- A cover that seals a rotor's magnets and glue away from ultra-high vacuum, while their field passes through it.
- Datum: the outer face of its closed end; positions run toward the open end.
- The shaft is 316L. Its Ø4.98 spindle passes through the closed end. Its Ø10.94 spigot runs from 27.9 to 29.4, where a Ø11.6 rim begins.
- Six magnets with a crown radius of 5.45 lie from 0.9 to 21.9; their hub also starts at 0.9.
- The rotor turns in a fixed bore of 12. The floor of that bore is 0.5 behind the datum.
- Air at 1 bar is trapped inside, rising to about 1.8 bar in a 250 °C bake.
- Every millimetre between the magnets and the fixed bore costs torque.
- 300 a year.

A plain cup in 316L is non-magnetic and welds to the shaft without a change of steel. One laser seam goes round the spindle and one round the rim.

Crown to fixed bore is only 0.55 mm a side. I give 0.03 to clearance over the magnets, 0.32 to the wall and 0.2 to the running gap, so the cup is 10.96 inside and 11.6 outside, flush with the shaft's rim. Hot air inside stresses the wall by only 0.18 × 5.64 / 0.32 = 3.2 MPa. The wall is therefore set by turning and welding, not by pressure.

The floor is 0.8 thick with a 5 mm hole, which leaves 0.1 before the hub. On the lathe the bore is cut while the outside is still thick. The wall is then brought down in one pass toward the collet.

The model, in CadQuery:

```python
"""Rotor sleeve. The datum, the closed end's outer face, is at Z = 8.1; the open end is up."""

import cadquery as cq

EDGE = 0.3
SLIP = 0.02  # sliding fits
SEAM = 0.1
CAN_BORE = 12
RUN_GAP = 0.2
MAGNET_Z = 9
MAGNET_PLAY = 0.1
CROWN_R = 5.45
HUB_BORE = 5
SLEEVE_D, SLEEVE_BORE, SLEEVE_Z, SLEEVE_TOP = CAN_BORE - 2 * RUN_GAP, 2 * CROWN_R + 3 * SLIP, 8.1, 37.5
SLEEVE_FLOOR = MAGNET_Z - MAGNET_PLAY


sleeve = (
    cq.Workplane("XY", origin=(0, 0, SLEEVE_Z))
    .circle(SLEEVE_D / 2)
    .extrude(SLEEVE_TOP - SLEEVE_Z)
    .faces("<Z").edges().chamfer(EDGE)
    .faces(">Z").workplane(origin=(0, 0, SLEEVE_TOP))
    .cboreHole(HUB_BORE, SLEEVE_BORE, SLEEVE_TOP - SLEEVE_FLOOR)
    .faces(">Z").edges(cq.selectors.RadiusNthSelector(0)).chamfer(SEAM)
)

result = sleeve
```
